Inside a robot's wrist, a Ø25 cable drum has to stand on a small servo motor that may not be drilled. I need the piece between them, 400 a year.

Datum: the point where the motor's axis crosses the wrist's pivot axis, with x pointing to the motor's rear. The motor body is 40 mm square, its corners cut at 45° to leave flats 13.7 mm wide. It ends at x = −4.5. Behind it is a Ø34 brake, 20 mm long.

The drum's flat foot sits 23 mm from the motor's axis, held by two 2.9 mm tapping screws at x = 1.4, ±8 mm, which reach 6.2 mm below it. A cable outlet, 10 mm wide and reaching 19.6 mm from the axis, lies on the brake just behind the body. Its flat cable, 1.6 mm thick, runs rearward on the brake, then bends at 5 mm radius, measured to its middle, and rises with its near face at x = 6.2.

The wrist swings at 360°/s; the load is only cable drag. The motor runs warm.

With no holes allowed in the motor, the piece sits astride it and is strapped down. Its underside copies the body's flat and 45° corners, so it can't roll, and a step bears against the body's rear face, so it can't slide forward.

It runs from x = −12 to 5: 7.5 mm on the body, the rest on the brake, ending 1.2 mm short of the rising cable. In the cable's bend, though, a square lower edge on the roof at x = 5 would clear it by only 0.1 mm, less than sintering holds. That edge therefore has a 1 mm chamfer, which opens the gap to 0.7 mm. A groove 2.9 mm wide and 1.2 mm deep takes a 2.5 mm cable tie round the brake, sunk below the drum's foot.

A channel 10.4 mm wide passes the outlet and cable underneath, leaving a 3 mm roof, or 1.8 mm under the tie. The two 2.2 mm pilot holes stand outside it, where there is about 8 mm of nylon for the 6.2 mm of thread.

Sintered PA12 forms these crossing hollows without a mould. Printed on its flat top, it gives the drum a plain seat.

The part in CadQuery (millimetres):

```python
"""Drum saddle. It sits astride the stator, and against its back on the brake; the power band runs through under it.
Drawn upside down: z = 0 is its flat top, 23 mm from the motor's axis, and z points toward that axis; x is as in the brief."""

import cadquery as cq

FLANGE_REACH = 105
HEAD = {3: 5.5, 4: 7, 5: 8.5, 6: 10}  # ISO 4762
MOTOR_100 = dict(side=40, pcd=46, m=4, body=50, brake=(34, 20), band=8)
GEAR_6 = dict(length=34, adapter=7.5)
SMALL_TIE = (2.5, 1)
TOOL_THICK = 9
SADDLE = dict(front=-12, back=5, half=11.5, top=23, tie=-2.7)  # it is tied on the motor, and carries the drum
DRUM_SCREWS = (1.4, 8)
TAPPING = dict(pilot=2.2)  # ISO 7049

SADDLE_GROOVE = SMALL_TIE[1] + 0.2
ROOF_CHAMFER = 1  # on the roof's lower rear edge, to clear the cable's bend

m, s = MOTOR_100, SADDLE
front, back, half, top = s["front"], s["back"], s["half"], s["top"]
stator_back = TOOL_THICK - FLANGE_REACH + GEAR_6["length"] + GEAR_6["adapter"] + m["body"]
roof = top - m["side"] / 2
frame_width = m["pcd"] - HEAD[m["m"]] - 1

# The stator is a square with its corners cut off
stator_plane = cq.Workplane("YZ", origin=(front, 0, top))
stator = (
    stator_plane.rect(m["side"], m["side"])
    .extrude(stator_back - front)
    .intersect(
        stator_plane.transformed(rotate=(0, 0, 45))
        .rect(frame_width, frame_width)
        .extrude(stator_back - front)
    )
)

brake = (
    cq.Workplane("YZ", origin=(stator_back, 0, top))
    .circle(m["brake"][0] / 2)
    .extrude(m["brake"][1])
)

# The power band's way under the brake, with the roof's chamfer
band = (
    cq.Workplane("XZ")
    .polyline([
        (stator_back, roof),
        (back - ROOF_CHAMFER, roof),
        (back, roof - ROOF_CHAMFER),
        (back, top),
        (stator_back, top),
    ])
    .close()
    .extrude(m["band"] / 2 + 1.2, both=True)
)

tie_groove = (
    cq.Workplane("XY", origin=(s["tie"], 0, 0))
    .rect(SMALL_TIE[0] + 0.4, 2 * half)
    .extrude(SADDLE_GROOVE)
)

pilots = (
    cq.Workplane("XY")
    .pushPoints([(DRUM_SCREWS[0], DRUM_SCREWS[1]), (DRUM_SCREWS[0], -DRUM_SCREWS[1])])
    .circle(TAPPING["pilot"] / 2)
    .extrude(half)
)

result = (
    cq.Workplane("XY", origin=((front + back) / 2, 0, 0))
    .rect(back - front, 2 * half)
    .extrude(half)
    .cut(stator)
    .cut(brake)
    .cut(band)
    .cut(tie_groove)
    .cut(pilots)
)
```
